- First layer of a floor robot's washable filter pack: stops hair and fluff before the finer layers.
- It lies on the floor of a plastic frame. That floor is 35.3 mm high, 89.6 wide at the bottom and 90.4 at the top, with rounded corners.
- Eight openings of 20 × 16 mm let the air in; together they span 86 × 34 mm, centred, with bars of 2 mm between them.
- A foam sheet, 4 mm thick, lies on its other side and holds it down. No other fastening.
- Suction up to 2 kPa pushes it toward the foam.
- Shaken out and rinsed by the owner.
- One a robot, 100,000 a year.

The mesh needs no stiffness of its own: the frame's bars lie on one side and the foam backs it on the other. A woven fabric 0.3 mm thick is enough, takes almost no depth from the finer filters, and rinses clean.

What matters is that no fluff slips round the edge. The openings come within about 0.7 mm of the frame's walls at top and bottom, so the sheet has to fill the floor nearly completely. I cut it 35.1 high and 89.4 to 90.2 wide, with 0.1 mm of play all round. It then covers the outer openings by about 0.5 mm above and below, and by more at the sides. With more than about 0.3 mm of play, an edge could slide into an opening.

The corners have a radius of 1 mm. The outline follows the frame's slight taper, and a steel-rule die cuts it in one stroke.

CAD program (OpenSCAD, mm):

```openscad
// Filter mesh.

$fn = 96;

DRAFT = 0.6;
BIN = [-32, 65, -48.8, 48.8];
BIN_Z = 19;
BIN_TOP = 62;
BIN_WALL = 2;
SPIGOT_Z = BIN_TOP - 2;
MESH_T = 0.3;

FILTER_H = SPIGOT_Z - BIN_Z - BIN_WALL - 0.3;

module filter_plan(inset = 0) {
    half = BIN[3] - BIN_WALL - 0.3 - inset;
    flare = FILTER_H * tan(DRAFT);
    offset(r = 1)
        offset(delta = -1)
            polygon([
                [-half, inset],
                [half, inset],
                [half + flare, FILTER_H - inset],
                [-half - flare, FILTER_H - inset]
            ]);
}

module filter_mesh() {
    linear_extrude(height = MESH_T)
        filter_plan(1.8);
}

filter_mesh();
```
